Wanted: a short shaft that carries the last axis's drive across the tilting wrist of a welding arm. Positions are along the shaft from the wrist centre.

- Two tapered roller bearings, 20 mm bore, at 52 to 67 and 69 to 84 mm, with a spacer between.
- Inner end: a bevel pinion pressed on from about 40 to 52 mm. It must not slip, and it clamps the bearings.
- Outer end: a ring gear with a 14 mm bore, seated at 102.5 mm on a 0.5 mm shim, held by six M6 on a 25 mm circle.
- During assembly a part with a 39 mm bore passes over the outer end.
- Peak torque is 73 N m in both directions, in oil.
- One per arm, 3,000 arms a year.

Reversing torque on a 20 mm shaft is the main question. A 3.5 mm deep keyway would leave 2.5 mm of metal over the M8 thread in the inner end; two flats, 15 mm apart and 12 mm long, leave 3.5 mm. The pinion's bore matches them, and the end screw pulls pinion, bearings and spacer against a 26 mm shoulder at 84 mm.

Counting only a 15 mm circle round the 8 mm thread, 73 N m gives at most 120 MPa in shear. Tempered 42CrMo4 carries that easily and needs no hardening afterwards.

The outer end widens to a 36 mm flange, which passes the 39 mm bore. A 14 mm pilot centres the ring gear. With oil on the faces, friction is about 0.1, and six M6 at about 13 kN each hold 6 × 13,000 × 0.1 × 0.0125 = 98 N m, a third more than the peak.

The whole shaft is 68 mm long and turned from bar. The bearing journal is ground to 20.01 mm for a light press.

CAD program (build123d, mm):

```python
"""Cross shaft."""

import math
from collections import namedtuple
from build123d import *

LEAD_IN = 0.5
EDGE_BREAK = 0.3
PRESS = 0.02
SHIM = 0.5  # nominal; each shim is picked at assembly, from 0.2 to 0.8
MARK_TIP = 0.1
PITCH = {3: 0.5, 4: 0.7, 5: 0.8, 6: 1, 8: 1.25, 10: 1.5, 12: 1.75, 16: 2}
DRILL_POINT = 140
TAP_RUN_OUT = 2.5
SIDES = {"+X": (1, 0, 0), "-X": (-1, 0, 0), "+Y": (0, 1, 0), "-Y": (0, -1, 0), "+Z": (0, 0, 1), "-Z": (0, 0, -1)}
ORIGIN = (0, 0, 0)


def way(side):
    return Vector(SIDES[side] if isinstance(side, str) else side).normalized()


def facing(up, at=ORIGIN, x=None):
    """The plane at a point that looks along a side or a vector."""
    z = way(up)
    x = way(x or ("+Y" if abs(z.X) > 0.9 else "+X"))
    return Plane(at, x_dir=x - z * x.dot(z), z_dir=z)


def stand(up, at=ORIGIN, x=None):
    """The place of a piece whose own z points along up."""
    return facing(up, at, x).location


def point(frame, *at):
    return tuple((frame * Pos(*at)).position)


def evenly(count, first=0):
    return tuple(first + 360 * k / count for k in range(count))


def polar(radius, angle):
    return radius * math.cos(math.radians(angle)), radius * math.sin(math.radians(angle))


def circle_of(up, centre, radius, angles):
    return [point(stand(up, centre), *polar(radius, a), 0) for a in angles]


def at_level(points, x=None, y=None, z=None):
    """The same pattern in a parallel plane."""
    return [tuple(old if new is None else new for old, new in zip(p, (x, y, z))) for p in points]


def rod(d, length, at=ORIGIN, up="+Z"):
    return Solid.make_cylinder(d / 2, length, facing(up, at))


def spun(profile, up="+Z", at=ORIGIN):
    """A solid of revolution from (diameter, height) points."""
    half = Wire.make_polygon([(d / 2, 0, z) for d, z in profile])
    return stand(up, at) * Solid.revolve(Face(half), 360, Axis.Z)


def rounded_corners(corners):
    """The corner circles (u, v, radius) of a counter-clockwise polygon of (u, v, radius); hollow corners get a negative radius."""
    circles = []
    for before, here, after in zip(corners[-1:] + corners[:-1], corners, corners[1:] + corners[:1]):
        a, b = ((Vector(p[:2]) - Vector(here[:2])).normalized() for p in (before, after))
        centre = Vector(here[:2]) + (a + b) * (here[2] / abs(a.cross(b).Z))
        circles.append((centre.X, centre.Y, math.copysign(here[2], b.cross(a).Z)))
    return circles


def oblong(u0, u1, v0, v1, r):
    return rounded_corners([(u0, v0, r), (u1, v0, r), (u1, v1, r), (u0, v1, r)])


def arcs_of(circles, inset=0):
    """Start, middle and end of each arc of the outline that runs round the circles on their tangents."""
    normals = [math.degrees(math.atan2(b[1] - a[1], b[0] - a[0]) - math.acos((a[2] - b[2]) / math.dist(a[:2], b[:2])))
               for a, b in zip(circles, circles[1:] + circles[:1])]
    arcs = []
    for (u, v, r), first, last in zip(circles, normals[-1:] + normals[:-1], normals):
        sweep = (last - first) % 360 - (360 if r < 0 else 0)
        arcs.append([Vector(u, v) + Vector(polar(r - inset, first + sweep * f)) for f in (0, 0.5, 1)])
    return arcs


def outline(circles, inset=0):
    arcs = arcs_of(circles, inset)
    return Wire([edge for arc, after in zip(arcs, arcs[1:] + arcs[:1]) for edge in (Edge.make_three_point_arc(*arc), Edge.make_line(arc[2], after[0]))])


def slab(circles, z0, z1, up="+Z"):
    return Solid.extrude(facing(up).offset(z0) * Face(outline(circles)), way(up) * (z1 - z0))


def stepped(up, circles, levels):
    """A body through one outline, set in by so much at each (height, inset)."""
    return Solid.make_loft([facing(up).offset(h) * outline(circles, inset) for h, inset in levels], ruled=True)


Cut = namedtuple("Cut", "kind note up points d depth inner size fit pitch tip", defaults=(0, None, False, 0, None))


def lifted(points, up, height):
    return [tuple(Vector(p) + way(up) * height) for p in points]


def pad(note, up, centre, size, stock, cutter=20):
    """A milled rectangle; centre lies on its finished floor."""
    return Cut("pad", note, up, lifted([centre], up, stock), cutter, stock, size=size)


def tapped(note, up, points, d, depth, pitch=0):
    return Cut("tap", note, up, points, d, depth, pitch=pitch or PITCH[d])


def pilot_hole(cut):
    """Diameter and full depth of the drill for a hole."""
    if cut.kind == "tap":
        return cut.d - cut.pitch, cut.depth + TAP_RUN_OUT * cut.pitch
    return (cut.d - 0.2, cut.depth + 1) if cut.kind == "ream" else (cut.d, cut.depth)


def drill_point(d):
    """Large drills have inserts, and leave a flat floor."""
    return DRILL_POINT if d <= 25 else 180


def drill_tip(d, angle=None):
    return d / 2 * math.tan(math.radians(90 - (angle or drill_point(d)) / 2))


def cutter(cut):
    """What one feature takes away, with its mouth at the origin."""
    d, floor = cut.d, -cut.depth
    if cut.kind == "pad":
        return slab(oblong(-cut.size[0] / 2, cut.size[0] / 2, -cut.size[1] / 2, cut.size[1] / 2, d / 2 + 0.5), floor, 1)
    if cut.kind == "seat":
        mouth = [(d, -LEAD_IN), (d + 2 * LEAD_IN, 0), (d + 2 * LEAD_IN, 1)] if cut.fit else [(d, 1)]
        return spun([(0, floor), (d, floor), *mouth, (0, 1)])
    if cut.kind in ("spigot", "groove"):
        mouth = [(cut.inner - 2 * LEAD_IN - 2, 1), (cut.inner, -LEAD_IN)] if cut.fit else [(cut.inner, 1)]
        return spun([(cut.inner, floor), (d, floor), (d, 1), *mouth])
    if cut.kind == "sink":
        return spun([(0, floor), (d, 0), (d, 1), (0, 1)])
    if cut.kind == "rim":
        rim = centred(ORIGIN, cut.size, d / 2)
        return stepped("+Z", rim, [(floor - 1, -2), (1, -2)]) - stepped("+Z", rim, [(floor - 1, -1), (1, 1 - floor)])
    if cut.kind == "mark":
        flat, length = MARK_TIP / 2, math.hypot(*cut.size)
        line = stepped("+Z", [(0, 0, d / 2 + 1), (length, 0, d / 2 + 1)], [(floor + flat, d / 2 + 1 - flat), (1, 0)])
        return line.rotate(Axis.Z, math.degrees(math.atan2(*cut.size[::-1])))
    core, deep = pilot_hole(cut)
    step = [] if cut.kind == "drill" else [(core, floor), (d, floor)]
    return spun([(0, -deep - drill_tip(core, cut.tip)), (core, -deep), *step, (d, 1), (0, 1)])


def machine(cuts):
    """Takes the features, one after the other, out of the part that is being built."""
    for cut in cuts:
        tool = cutter(cut)
        add([stand(cut.up, p) * tool for p in cut.points], mode=Mode.SUBTRACT)


Turned = namedtuple("Turned", "outside bore edge threads", defaults=((), EDGE_BREAK, ()))


def steps(start, *lands):
    """A stepped profile from its low end and the (diameter, far end) of each land."""
    ends = [start, *(z for _, z in lands)]
    return [p for (d, _), z0, z1 in zip(lands, ends, ends[1:]) for p in ((d, z0), (d, z1))]


def broken(profile, edge, inside=False):
    """The profile with a chamfer on each square outside corner."""
    sign, out = -1 if inside else 1, []
    line = [(profile[0][0] - sign * 9, profile[0][1]), *profile, (profile[-1][0] - sign * 9, profile[-1][1])]
    for (d0, z0), (d, z), (d1, z1) in zip(line, line[1:], line[2:]):
        if z0 == z and d1 == d and sign * (d - d0) > 2 * edge > 0:
            out += [(d - sign * 2 * edge, z), (d, z + edge)]
        elif z1 == z and d0 == d and sign * (d - d1) > 2 * edge > 0:
            out += [(d, z - edge), (d - sign * 2 * edge, z)]
        else:
            out.append((d, z))
    return out


def turned(shape):
    bore = broken(shape.bore, shape.edge, True) if shape.bore else [(0, shape.outside[0][1]), (0, shape.outside[-1][1])]
    with BuildPart() as blank:
        with BuildSketch(Plane.XZ):
            Polygon(*[(d / 2, z) for d, z in broken(shape.outside, shape.edge) + bore[::-1]], align=None)
        revolve(axis=Axis.Z)
        for d, _, start, end, male in shape.threads:
            if not male:
                add(rod(d, abs(end - start), (0, 0, min(start, end))), mode=Mode.SUBTRACT)
    return blank.part


def centred(at, size, r):
    return oblong(at[0] - size[0] / 2, at[0] + size[0] / 2, at[1] - size[1] / 2, at[1] + size[1] / 2, r)


RING_HEIGHT = 15
PINION_LIFT = 6
ROLLER_BEARING = (55, 120, 15)
HEAD_SEAT = -55
J5_BEARING_FACE = HEAD_SEAT - ROLLER_BEARING[2]
J5_RING_SEAT = J5_BEARING_FACE - SHIM
J5_PINION_Y = J5_RING_SEAT - RING_HEIGHT - PINION_LIFT
J6_PINION_Y = J5_PINION_Y - 3
CROSS_BEARING = (20, 42, 15)
CROSS_BEARINGS = (52, 69)
CROSS_JOURNAL = (CROSS_BEARINGS[0], CROSS_BEARINGS[1] + CROSS_BEARING[2])
CROSS_FLATS = 15
CROSS_IN = 40.5
J6_RING_TIPS = PINION_LIFT - J6_PINION_Y
J6_RING_SEAT, J6_RING_WEB, J6_RING_PILOT = J6_RING_TIPS + 2, 7, 14
CROSS_FACE = J6_RING_SEAT - SHIM
CROSS_SHAFT = Turned(steps(CROSS_IN, (CROSS_BEARING[0] + PRESS / 2, CROSS_JOURNAL[1]), (26, CROSS_JOURNAL[1] + 2), (36, CROSS_FACE), (J6_RING_PILOT - 0.01, J6_RING_SEAT + 6)))
J6_RING_SCREWS = circle_of("+Z", (0, 0, J6_RING_SEAT + J6_RING_WEB), 12.5, evenly(6))
CROSS_CUTS = [
    *(pad("flat for the bevel pinion", "-Z", (0, side * (CROSS_FLATS + 12) / 2, CROSS_JOURNAL[0] + 0.5), (26, 12), CROSS_JOURNAL[0] + 0.5 - CROSS_IN, 10) for side in (-1, 1)),
    tapped("end screw", "-Z", [(0, 0, CROSS_IN)], 8, 16),
    tapped("ring gear screws", "+Z", at_level(J6_RING_SCREWS, z=CROSS_FACE), 6, 10.5),
]
shape = CROSS_SHAFT
cuts = CROSS_CUTS

with BuildPart() as piece:
    add(turned(shape))
    machine(cuts)

result = piece.part
```
